- Sheet for the inner stator of a servo motor: twelve teeth that carry the coils and face the rotor. 106 sheets make a stack 53 mm long.
- All radii are from the shaft's axis. Rotor: 53 mm diameter, ten poles, up to 250 Hz in the iron.
- Coils come ready wound on bobbins and are slid on from outside. The bobbin's hole is 7.6 mm wide, and its inner face rests at radius 27.8.
- A yoke ring then closes the outside. For each tooth it has a seat 6.4 wide at 35.48, opening at 45° to 7.4 at 34.98.
- Each tooth carries about 0.5 mWb, and 28 N sideways at the bore at peak torque.
- The press frees one part a stroke. 2,120,000 sheets a year.

Loose teeth would need twelve strokes for every layer on this press, and the bore would depend on how they are put together. I stamp all twelve as one star from M400-50A, 0.5 mm thick. Bridges 0.5 mm thick link the teeth across slot mouths 2 mm wide. Each bridge saturates and leaks about 0.5 × 53 mm² × 1.9 T = 0.05 mWb, which is the price of a round bore.

The bore is 54 mm, for a gap of 0.5 mm to the rotor. The teeth are 7.4 mm wide, so they run at 0.5 mWb/(7.4 × 53 mm²) = 1.3 T from the magnets and have room left for the coils' field. They stay straight outwards so that a bobbin passes. At radius 27.8 they widen to 10 mm, which stops the bobbin.

The tips end at 35.5 with 45° corners. They stand 0.02 mm proud of the yoke's seats, so a heated yoke grips them as it cools.

CAD program (CadQuery, mm):

```python
"""Stator tooth lamination."""

from math import cos, radians, sin
import cadquery as cq

SHEET = 0.5
TEETH = 12
STATOR_BORE = 54
TOOTH_W = 7.4
SHOE_W = 10
SHOE_AT = 27.8
BRIDGE = 0.5
SLOT_MOUTH = 2
YOKE_AT = 35
TOOTH_SEAT = 0.5


def swung(point, angle):
    """A point turned about the shaft."""
    c, s = cos(radians(angle)), sin(radians(angle))
    return point[0] * c - point[1] * s, point[0] * s + point[1] * c


def all_round(half):
    """An outline from the upper half of one tooth pitch."""
    one = [(x, -y) for x, y in half[::-1]] + half
    return [swung(p, 360 * k / TEETH) for k in range(TEETH) for p in one]


BRIDGE_END = swung((STATOR_BORE / 2 + BRIDGE, -SLOT_MOUTH / 2), 180 / TEETH)
TOOTH_OUTLINE = all_round([
    (YOKE_AT + TOOTH_SEAT, TOOTH_W / 2 - TOOTH_SEAT),
    (YOKE_AT, TOOTH_W / 2),
    (SHOE_AT, TOOTH_W / 2),
    (SHOE_AT, SHOE_W / 2),
    BRIDGE_END,
])

result = (
    cq.Workplane("XY")
    .polyline(TOOTH_OUTLINE)
    .close()
    .moveTo(0, 0)
    .circle(STATOR_BORE / 2)
    .extrude(SHEET)
)
```
